Under the beam of a welding station, a carriage is driven by a pinion on a gear rack. The rack needs a true seat on the beam's welded underside. Sideways sizes are from the rack's row of screws, positive toward the pinion.

- Rack: 3,000 mm long, with its back at −9 mm and its pitch line at +17 mm, module 3.
- 24 M8 screws at 125 mm, centred on its length, with 20 mm of grip.
- The pinion's tooth tips reach in to +14 mm and sweep past the seat's edge.
- The rack's seat lies 21 mm below the beam's plate, level with the rail seats beside it.
- Drive force along the rack: 4 kN rated, 8 kN peak. The rack must not creep.
- 40 a year.

Since the beam warps in welding, the seat is a bar that is welded on thick and finished afterwards. I saw it from 25 mm flat steel; after stress relief it is milled and ground to 21 mm together with the rail seats, so rack and rails share one plane.

The front edge decides the width. It stops at +11 mm, 3 mm short of the pinion's tooth tips. Behind the screws the bar runs to −17 mm, 8 mm past the rack's back, which gives 28 mm in all.

Twenty-four M8 threads go right through, and an M8 × 35 screw takes 15 mm of them. Screws clamp but do not locate, so two 8 mm pins hold the rack lengthwise, at 1,375 mm to each side of the middle. At the peak they shear with 8,000 / (2 × 50) = 80 MPa. Their holes are reamed through the rack once it is set.

The model, in CadQuery:

```python
"""Y rack pad."""

import cadquery as cq


def row(count, pitch):
    return [(k - (count - 1) / 2) * pitch for k in range(count)]


# stock rack 29 x 29
RACK_MODULE = 3
RACK_TO_PITCH = 26
RACK_TO_HOLES = 9
RACK_SCREW = 8
RACK_PITCH = 125  # of the racks' screws
RACK_PAD_W, TIP_CLEAR = 28, 3  # a rack's seat ends short of the pinion's tooth tips
PAD_STOCK = 4
PAD_T = 25 - PAD_STOCK
RAIL_PIN = (8, 20)
LONG_RACK = 3000
LONG_RACK_HOLES = row(24, RACK_PITCH)


def middle(limits):
    return sum(limits) / 2


def rack_pins(places):
    """Between the last two screws at each end; drilled and reamed through the rack, once it is set."""
    return [(0, middle(places[:2])), (0, middle(places[-2:]))]


def make_seat_bar(width, length, places, thread, pins, aside=0):
    return (
        cq.Workplane("XY")
        .box(width, length, PAD_T, centered=(True, True, False))
        .translate((aside, 0, 0))
        .faces(">Z")
        .workplane(origin=(0, 0, PAD_T))
        .pushPoints([(0, y) for y in places])
        .hole(thread)
        .pushPoints(pins)
        .hole(RAIL_PIN[0])
    )


length = LONG_RACK
places = LONG_RACK_HOLES
pins = rack_pins(LONG_RACK_HOLES)

front = RACK_TO_PITCH - RACK_MODULE - TIP_CLEAR - RACK_TO_HOLES

result = make_seat_bar(RACK_PAD_W, length, places, RACK_SCREW, pins, front - RACK_PAD_W / 2)
```
